- Closes the connector housing at the rear of a robot's base and carries every plug from outside.
- Positions are (across, up) in mm, from the robot's centre line and the underside of its base.
- Housing: its rim runs from about -94.5 to 94.5 and from 35.5 to 195.5, and the panel may overhang it by 1. It has M5 threads at (±86, 44) and (±86, 187). A rubber gasket lies between.
- Motor connector at (53, 140): 34 x 46 insert, 56 x 76 flange, four M4 screws on 36 x 62.
- M20 sockets or plugs at (-30, 103), (31, 70), (-36, 164) and (2, 164).
- M16 sockets or unions at (3, 116), (-71, 168), (72, 70), (-71, 122) and (-71, 79).
- M5 earth screw at (-3, 50); it must make metal contact.
- Plugs are pushed and pulled by hand, in cardboard dust.
- 1,000 a year.

The panel has to hold ten fittings and an earth point flat against a gasket. I take 3 mm DC01 sheet. One laser cut makes the outline and all 19 openings, so 1,000 a year need no punch tool.

The outline is 190 x 161 mm, which covers the housing's rim and stands about 0.5 mm proud of it all round. M20 fittings get 21 mm holes and M16 fittings 17 mm. The motor connector's window is 38 x 50 mm. That leaves 2 mm round the insert, and the flange still covers 9 mm at each side.

An M4 or M5 thread cut in 3 mm sheet would have only about four turns. The earth screw and the four M4 screws therefore go into self-clinching nuts, in 6.4 and 5.4 mm holes. They can be tightened from outside with nothing held behind.

The sheet is powder-coated against rust, but the earth point and screw seats stay bare.

The part in OpenSCAD (millimetres):

```openscad
// Connector panel.

$fn = 96;

eps = 0.01;

CLEAR_5 = 5.5;
// self-clinching nuts: hole
CLINCH_4 = 5.4;
CLINCH_5 = 6.4;

function four(u, v, about = [0, 0]) =
    [for (k = [[1, -1], [1, 1], [-1, 1], [-1, -1]]) about + [k[0] * u, k[1] * v]];

BOX = [-96, 96, 34, 197];
PANEL_T = 3;
PANEL_SCREWS = four(86, 71.5, [0, 115.5]);
MOTOR_INLET = [53, 140];
DATA_INLET = [-30, 103];
BUS_INLET = [31, 70];
EARTH_STUD = [-3, 50];
AIR_INLETS = [[72, 70], [-71, 122], [-71, 79]];
SERVICE_INLETS = [[3, 116], [-71, 168]];
BLANKS = [[-36, 164], [2, 164]];
INLET_INSERT = [-17, 17, -23, 23];
INLET_SCREWS = four(18, 31, MOTOR_INLET);

// A rectangle [u0, u1, v0, v1] with corners of radius r, grown all round.
module rect(box, r, grow = 0) {
    hull()
        for (u = [box[0] + r, box[1] - r], v = [box[2] + r, box[3] - r])
            translate([u, v]) circle(r + grow);
}

module holes(d, places) {
    for (p = places)
        translate([p[0], p[1], -eps]) cylinder(d = d, h = PANEL_T + 2 * eps);
}

module panel() {
    difference() {
        linear_extrude(PANEL_T) rect(BOX, 8, -1);
        translate([MOTOR_INLET[0], MOTOR_INLET[1], -eps])
            linear_extrude(PANEL_T + 2 * eps) rect(INLET_INSERT, 4, 2);
        holes(CLEAR_5, PANEL_SCREWS);
        holes(21, concat([DATA_INLET, BUS_INLET], BLANKS));
        holes(17, concat(SERVICE_INLETS, AIR_INLETS));
        holes(CLINCH_4, INLET_SCREWS);
        holes(CLINCH_5, [EARTH_STUD]);
    }
}

panel();
```
